- Stows a straightened hand crank inside a circuit breaker's chassis. The operator pulls it out by its knob; it must not slide out by itself.
- The chassis is a folded steel pan, welded and then coated. Its front and rear flanges face each other 254 mm apart, each 3 mm thick, with 13.6 mm holes in line. Datum: that axis, at the inside of the front flange.
- Crank: a 12 mm rod, 276 mm long behind a 16 mm knob. The knob stops against the front flange, and the far end comes out through the rear hole.
- A rubber O-ring on the rod, of 2 mm cord and 13.2 mm over its outside, comes to rest about 6.5 mm behind the datum. Its friction holds the crank. It must go in by hand without being cut.
- Beside the part a moving bar passes, its near face 11.4 mm from the axis.
- 300 a year.

The part guides a 12 mm rod and gives its O-ring a smooth bore to grip. I use precision steel tube of 15 mm outside and 12.6 mm inside, faced on a lathe to 254 mm. It fits between the two flanges and is welded to them.

A ring of 13.2 mm in 12.6 mm is squeezed by 0.3 mm on each side, 15% of its cord. The rod itself keeps 0.6 mm of play in diameter and slides freely. Both figures are for a bare bore, and the chassis's paint gets into its ends. 0.08 mm of it raises the squeeze to 0.38 mm, 19%, and leaves 0.44 mm of play; ring and rod bear both, and the mouth, then 13.44 mm, is still wider than the ring. So the tube needs no plugs for coating. The bore isn't oiled, as oil would weaken the ring's grip. Little paint reaches the middle, but a film of rust there leaves the rod free.

The ring would catch on a square edge. I turn a lead-in at the front end, from 13.6 down to 12.6 mm over 1.6 mm, about 17° a side. It starts at the size of the flange's hole, wider than the ring, and ends well before the place where the ring rests.

The wall is 1.2 mm, and 0.7 mm at the mouth. The outside leaves 11.4 − 7.5 = 3.9 mm to the moving bar.

CAD program (build123d, mm):

```python
"""Crank tube. About its mouth, behind the deck's front flange"""

import math
from build123d import *

DECK_Y = (30, 290)
CRANK_TUBE = (15, 12.6)
CRANK_MOUTH, CRANK_LEAD = 13.6, 1.6
CUT = Mode.SUBTRACT
ON = (Align.CENTER, Align.CENTER, Align.MIN)


def across(axis, at):
    """The sketch plane square to an axis: x gives (y, z), y gives (x, z), z gives (x, y)."""
    return {"x": Plane.YZ.offset(at), "y": Plane.XZ.offset(-at), "z": Plane.XY.offset(at)}[axis]


def prism(axis, sketch, start, end, mode=Mode.ADD, taper=0):
    """Extrudes a sketch along an axis."""
    way = Vector(*[float(axis == a) for a in "xyz"]) * math.copysign(1, end - start)
    extrude(across(axis, start) * sketch, amount=abs(end - start), dir=way, taper=taper, mode=mode)


def bosses(axis, points, d, start, end, mode=Mode.ADD, taper=0):
    with BuildSketch() as rounds:
        with Locations(*points):
            Circle(d / 2)
    prism(axis, rounds.sketch, start, end, mode, taper)


def barrel(d, start, end, mode=Mode.ADD):
    """A round step on the piece's own z axis."""
    bosses("z", [(0, 0)], d, start, end, mode)


(outside, bore), length = CRANK_TUBE, DECK_Y[1] - DECK_Y[0] - 6
with BuildPart() as tube:
    barrel(outside, 0, length)
    barrel(bore, 0, length, CUT)
    Cone(CRANK_MOUTH / 2, bore / 2, CRANK_LEAD, align=ON, mode=CUT)

result = tube.part
```
